- Job: hold a drive carrier's front lever shut, and free it when a thumb presses.
- Datum: middle of the carrier's face opening; x right, y back, z up, mm. The carrier's face is at y -3.
- Pivot: upright 2 mm pin at x 5.5, y 5.8.
- Lever: its tongue spans x 3 to 6.2, y 0.85 to 2.35, z -3.5 to 1.7. It swings out forwards, and must snap in when closed. Its face ends at x 7.
- Carrier body: back wall at y 8.5, open from x 14.8; top and bottom walls 1.5 thick, cut back to y 3 from x 7 to 17.8, where the catch sits and may tilt; height 15.4.
- Return spring: coil 3.5 across on the pivot, above z 1.85. One leg presses forwards at y 4.05, z 5.7, out to x 11.5.
- Loads: 20 N if someone tugs the shut lever; thumb force well below 30 N.
- 200,000 a year.

A tug on the lever pulls the hook forwards at about x 5.6, almost in line with the pivot at 5.5. So pulling doesn't open the catch; only the thumb does.

The hook overlaps the tongue by 1.2. Pressing the face turns the catch by 21 degrees and moves the hook about 1.9 sideways, which frees the tongue with 0.7 to spare. A ramp of 45 degrees lets the closing lever push the hook aside. Two heels meet the back wall, one at each end of the swing, so no separate stop is needed.

It is moulded in flame-retardant PC-ABS, parted at mid height. The neck behind the hook is 2 x 5.2: 20 N acting 3 off its middle gives 20 x 3 / 3.5 = 17 MPa in bending.

A shallow groove and a ridge 0.6 high guide the thumb. A raised pad takes the spring's leg.

The groove is upright and 0.5 deep, runs the full height of the face and is drafted like it. A round dimple of that depth can't be moulded with this parting: the face runs along the draw, so both mould halves would catch in it. The groove's radius is 4, which clears the ridge; a radius of 6 would shave the ridge's top from 1 wide to 0.64.

The part in CadQuery (millimetres):

```python
"""Carrier catch."""

import cadquery as cq
from math import cos, radians, sin

CARRIER_H = 15.4
FACE_Y = -3
SHIELD_Y = 10
BEZEL_WALL = 1.5
CATCH_AT = (5.5, 5.8)
CATCH_SWING = 21
HINGE_D = 2
THUMB_GROOVE = 10.4
WIRE = 0.5
COIL_R = 1.5
COIL_LEG = 6
COIL_Z = 2.1


def area(x, y):
    """Rectangle between pairs of limits."""
    return [(x[0], y[0]), (x[1], y[0]), (x[1], y[1]), (x[0], y[1])]


def drafted(points, down, up):
    """Drawn both ways from the parting at z = 0."""
    upper = cq.Workplane("XY").polyline(points).close().extrude(up, taper=0.6)
    lower = cq.Workplane("XY").polyline(points).close().extrude(-down, taper=0.6)
    return upper.union(lower)


(px, py), half = CATCH_AT, CARRIER_H / 2 - 0.2
room, flank = SHIELD_Y - BEZEL_WALL - py, 9.6
heel = (room - (flank - px) * sin(radians(CATCH_SWING))) / cos(radians(CATCH_SWING))

catch = drafted([(7.5, FACE_Y), (13, FACE_Y), (13.5, FACE_Y - 0.6), (14.5, FACE_Y - 0.6), (14.5, -1.2), (7.5, -1.2)], half, half)

# Hook, hub and the two heels that stop it
body = [(flank, -2), (flank, py + heel), (px + 1, py + 2.2), (px - 4.5, py + room), (px - 4.5, py + 1), (px - 2, py - 2.3), (7.6, py - 2.9), (7.6, 0.5), (5, 0.5), (5, 0), (6, -1), (7.6, -1.3)]
catch = catch.union(drafted(body, 3.5, COIL_Z - 0.4))
catch = catch.union(drafted(area((px + COIL_LEG - 2.6, px + COIL_LEG), (py - 3.2, py - COIL_R - WIRE / 2)), 3.5, 6))
catch = catch.union(cq.Workplane("XY", origin=(px, py, -3.5)).circle(2.1).extrude(-2.5))

# Thumb groove over the full height, drafted to open away from the parting
for way in (half + 1, -half - 1):
    catch = catch.cut(cq.Workplane("XY", origin=(THUMB_GROOVE, FACE_Y - 3.5, 0)).circle(4).extrude(way, taper=-0.6))
catch = catch.cut(cq.Workplane("XY", origin=(px, py, 0)).circle((HINGE_D + 0.2) / 2).extrude(half, both=True))

result = catch
```
